If a picking robot's hand comes in too far, the apple meets the metal nose of the palm between the two fingers. We want something soft there, so that the fruit isn't bruised. The nose is flat. Measured from its middle, two opposite corners are cut back for springs that swing there: beyond 7.2 mm toward the fingers and beyond 12.2 mm along the finger pins. Nothing may hang over those cuts. An 80 mm apple held properly stays about 47 mm in front of the nose, so up to 10 mm of height does no harm. It gets juice, dew and sun. Two a year.

Silicone is soft, stands sun and wet, and wipes clean of juice. A flat piece cut from sheet needs no mould, and at two a year the laser does it in seconds.

The cuts for the springs set the outline. At 14 × 24 mm it reaches 7 and 12 mm from the middle, 0.2 mm short of both, so neither spring can catch its edge and peel it off. The corners have a 3 mm radius for the same reason.

It is 2 mm thick, which cushions a touch and takes little of the room in front of the palm. There are no holes: it is glued flat, so no screw head can meet the fruit.

The model, in FreeCAD:

```python
"""Palm pad."""

import FreeCAD as App
import Part
from FreeCAD import Vector

PALM_PAD = (14, 24, 2)


def make_block(length, width, height, radius=0):
    """A plain block, standing on z = 0."""
    block = Part.makeBox(length, width, height, Vector(-length / 2, -width / 2, 0))
    if radius:
        upright = [e for e in block.Edges if abs(e.CenterOfMass.z - height / 2) < 1e-6]
        block = block.makeFillet(radius, upright)
    return block


result = make_block(*PALM_PAD, 3)
Part.show(result)
```
